Design the sliding spool of a 5/2 air valve. Measure from the middle of its body, x toward the spring.

The body's bore is 13 mm and 75 mm long. Ports 5, 4, 1, 2, 3 open into 18.5 mm galleries, 6.25 mm wide, at x = -22.5, -11.25, 0, 11.25 and 22.5. Between them stand lands with a 2 mm flat in the middle. Beyond them the bore is smooth from 27.1 to 36 mm on both sides.

A piston pushes on the -x end; its face moves from x = -43.5 to -37.5, with up to 491 N. A spring, 9.4 mm inside and 12.2 mm outside, pushes back with 48 to 72 N and needs its seat at x = 30 at rest. A stop stands at x = 44.

At rest open 1-2 and 4-5; shifted, 1-4 and 2-3. Open paths need 38 mm². Line air, up to 10 bar, must not reach the ends. Use bought oval seals, 7 x 12.3 x 1.7 mm. 20,000 a year.

The spool moves 6 mm, so each inner seal must stop centred on a land at one end of travel and stand in a gallery at the other. That puts four seals at ±2.625 and ±19.875 mm from the spool's centre. Two more at ±31 mm never leave the smooth end bores and keep line air in.

I turn it from 6061-T6 in one chucking against a centre, so all collars run true, then hard anodise it. Collars are 12.9 mm. Grooves 8.4 mm in diameter stretch the seals 20 % and hold them 2.25 mm deep against blow-out. Necks of 7.5 mm leave 89 mm² in the bore; even the full 491 N gives them only 11 MPa.

Length is 81 mm, body plus stroke. The 9 mm spigots guide the spring, whose shoulder is 33 mm from the centre. Both ends are alike, so it fits either way round. A 0.7 mm chamfer leads the end collars past the galleries.

The model, in CadQuery:

```python
"""Spool. Both ends are alike, so it goes in either way round.

z runs along the valve's x, from the spool's own middle, which stands at x = -3 at rest and x = 3 shifted.
"""

import cadquery as cq

BODY_L = 75
SPACING = 11.25  # from gallery to gallery
STROKE = 6
SPOOL_D, NECK_D, SPIGOT_D, SPIGOT_L, BREAK = 12.9, 7.5, 9, 7.5, 0.2
NOSE = 0.7  # chamfer that leads the end collars past the galleries
SPOOL_L = BODY_L + STROKE
SHOULDER = SPOOL_L / 2 - SPIGOT_L
GROOVE_D, GROOVE_W, FLANK = 8.4, 1.8, 1
INNER_SEAL, MIDDLE_SEAL, OUTER_SEAL = (SPACING - STROKE) / 2, (3 * SPACING + STROKE) / 2, 31
SEALS = sorted(side * z for z in (INNER_SEAL, MIDDLE_SEAL, OUTER_SEAL) for side in (-1, 1))
RIM = GROOVE_W / 2 + FLANK
NECKS = [(a + RIM, b - RIM) for a, b in zip(SEALS, SEALS[1:]) if a * b > 0]


def ring(diameter, start, end):
    """Cutter that turns the spool down to a diameter between two heights."""
    return (
        cq.Workplane("XY", origin=(0, 0, start))
        .circle(SPOOL_D)
        .circle(diameter / 2)
        .extrude(end - start)
    )


spigots = cq.Workplane("XY").cylinder(SPOOL_L, SPIGOT_D / 2).edges("%CIRCLE").chamfer(BREAK)
spool = (
    cq.Workplane("XY")
    .cylinder(2 * SHOULDER, SPOOL_D / 2)
    .edges("%CIRCLE")
    .chamfer(NOSE)
    .union(spigots)
)

for z in SEALS:
    spool = spool.cut(ring(GROOVE_D, z - GROOVE_W / 2, z + GROOVE_W / 2))
for start, end in NECKS:
    spool = spool.cut(ring(NECK_D, start, end))

# the first and last rims belong to the nose chamfers
rims = spool.edges(cq.selectors.RadiusNthSelector(-1)).sort(lambda e: e.Center().z)
result = rims[1:-1].chamfer(BREAK)
```
